When a palletizing robot's lower arm swings too far back, it runs into a rubber-like buffer, and this part carries that buffer. The buffer is 80 mm across and 40 mm high, with an M12 stud 25 mm long. The part sits on a flat face of an iron bracket. Take as datum a 16 mm hardened pin that stands 20 mm out of that face. The buffer's axis runs parallel to the face, 33 mm from it, and the buffer's foot lies 71 mm ahead of the pin. Two M12 threads, 24 mm deep, lie 23 mm ahead of and behind the pin. Under the part and its buffer the face reaches at most 63 mm ahead of the pin and 50 mm behind it; beyond those ends they may stand 7 mm past its plane. The worst push is 57 kN along the buffer's axis. The site is dusty and indoors; 300 pieces are made a year.

A 57 kN push along one axis suits a solid round bar, so I turn the part from C45, 75 mm in diameter, and tap its end 28 mm deep for the buffer's stud.

Two flats, 66 mm apart, are milled along the front 148 mm. One beds on the bracket and puts the axis 33 mm from it. The other gives the screw heads a square face. The M12 screws are sunk 16 mm, so 70 mm screws reach 20 mm into the iron.

The screws keep the housing from tipping. The 16 mm pin takes the push in a close hole: 57,000 / (16 × 20) = 178 MPa on the hole's wall, which C45 bears. At the front screw hole about 3,200 mm² of steel remains, loaded to 18 MPa.

Behind the flats the bar stays round and ends in an 80 mm collar with a short spigot.

CAD program (CadQuery, mm):

```python
"""Stop housing.

The bar's axis is z and points to the buffer; z = 0 is the collar's back. The bracket's face is x = -33, and the pin stands on it at z = 147.
"""

import math
import cadquery as cq

CLEARANCE = 13.5  # M12, ISO 273
COUNTERBORE = 20  # M12, DIN 974
PITCH = 1.75  # M12, ISO 261
SLIP = 0.05
LEAD_IN = 0.8
SHEAR_PIN = (16, 40)  # ISO 8734, m6
BUFFER = (80, 40, 12, 25)

STOP_D = 75
STOP_FLAT = 33
STOP_LONG = 218
STOP_FLAT_FROM = 70

EDGE = 1.5
COLLAR_R = (STOP_D + 5) / 2
COLLAR_EDGE = 2.5 / 3  # a third of the collar's step
POINT = math.tan(math.radians(20))  # the slope of a blind hole's end

# A round body about z, with a chamfer on each square outer corner
housing = (
    cq.Workplane("XZ")
    .polyline([
        (0, -8),
        (10 - EDGE, -8),
        (10, -8 + EDGE),
        (10, 0),
        (COLLAR_R - EDGE, 0),
        (COLLAR_R, EDGE),
        (COLLAR_R, 10 - COLLAR_EDGE),
        (COLLAR_R - COLLAR_EDGE, 10),
        (STOP_D / 2, 10),
        (STOP_D / 2, STOP_LONG - EDGE),
        (STOP_D / 2 - EDGE, STOP_LONG),
        (0, STOP_LONG),
    ])
    .close()
    .revolve(360, (0, 0, 0), (0, 1, 0))
)

flats = (
    cq.Workplane("XY", origin=(0, 0, STOP_FLAT_FROM))
    .pushPoints([(i * (STOP_FLAT + 10), 0) for i in (-1, 1)])
    .rect(20, STOP_D)
    .extrude(STOP_LONG)
)
housing = housing.cut(flats)

# Screws through the flats
housing = (
    housing.copyWorkplane(cq.Workplane("YZ", origin=(STOP_FLAT, 0, 0)))
    .pushPoints([(0, z) for z in (124, 170)])
    .cboreHole(CLEARANCE, COUNTERBORE, 16)
)

# The hole that slides over the shear pin, with a lead-in
pin_r = (SHEAR_PIN[0] + SLIP) / 2
pin_core = pin_r - 0.15
pin_depth = SHEAR_PIN[1] / 2 + 2
pin_hole = (
    cq.Workplane("XZ", origin=(-STOP_FLAT, 0, 147))
    .polyline([
        (-1, 0),
        (-1, pin_r + LEAD_IN),
        (0, pin_r + LEAD_IN),
        (LEAD_IN, pin_r),
        (pin_depth, pin_r),
        (pin_depth, pin_core),
        (pin_depth + 0.5, pin_core),
        (pin_depth + 0.5 + pin_core * POINT, 0),
    ])
    .close()
    .revolve(360, (0, 0, 0), (1, 0, 0))
)

# The buffer's thread, and its core drilled further
tap_r = BUFFER[2] / 2
tap_core = tap_r - PITCH / 2
tap_depth = BUFFER[3] + 3
core_depth = tap_depth + 2 * PITCH
buffer_tap = (
    cq.Workplane("XZ", origin=(0, 0, STOP_LONG))
    .polyline([
        (0, 1),
        (tap_r, 1),
        (tap_r, -tap_depth),
        (tap_core, -tap_depth),
        (tap_core, -core_depth),
        (0, -core_depth - tap_core * POINT),
    ])
    .close()
    .revolve(360, (0, 0, 0), (0, 1, 0))
)

result = housing.cut(pin_hole).cut(buffer_tap)
```
